- Foot of the pedestal under a painting robot, about 231 kg together; it spreads the load to a concrete floor.
- Datum: centre of the plate.
- Below: four M12 floor anchors at (±325, ±325) mm.
- Above, on the centre: a hollow steel column, 280 mm square outside with 14 mm corner radii, joined permanently. Four steel gussets, 8 mm thick, stand at the middle of its sides and reach 222 mm from the centre.
- Worst load: an overturning moment of 3.4 kN·m in any direction, for a moment, when the arm runs into an end stop.
- Booth floor with paint mist and wiping down; people walk past the edge.
- Must stay within 850 x 850 mm.
- 300 a year.

The anchors fix the size: 50 mm of plate beyond each anchor's centre makes 750 mm square, inside the 850 mm allowed. The column is welded on, so I take mild steel S235, laser cut with its four holes in one go.

The worst moment acts across a diagonal, where the anchors are 919 mm apart. One anchor then pulls 3,400 / 0.919 = 3.7 kN. The plate bends along a line at the column's corner, 267 mm from that anchor and 676 mm long. At 10 mm thickness this gives 3,700 × 267 / (676 × 10² / 6) = 88 MPa, well under the yield of 235 MPa, without counting the gussets.

The holes are 14 mm, which gives the M12 anchors 1 mm all round for errors in drilling the floor. The corners have a 20 mm radius, and the upper outer edge is broken by 0.4 mm for hands and shoes. Paint follows after welding.

The model, in CadQuery:

```python
"""Floor plate."""

import cadquery as cq

CLEAR = {3: 3.4, 4: 4.5, 5: 5.5, 6: 6.6, 8: 9, 10: 11, 12: 14}
EDGE_BREAK = 0.4  # off the cut edges that a hand meets


def corners(half_u, half_v, u=0, v=0):
    return [(u + a * half_u, v + b * half_v) for a, b in ((1, 1), (-1, 1), (-1, -1), (1, -1))]


FLOOR, FLOOR_T, FLOOR_CORNER = 750, 10, 20
ANCHORS = corners(325, 325)

plate = (
    cq.Workplane("XY")
    .box(FLOOR, FLOOR, FLOOR_T, centered=(True, True, False))
    .edges("|Z")
    .fillet(FLOOR_CORNER)
    .faces(">Z")
    .edges()
    .chamfer(EDGE_BREAK)
    .faces(">Z")
    .workplane()
    .pushPoints(ANCHORS)
    .hole(CLEAR[12])
)

result = plate
```
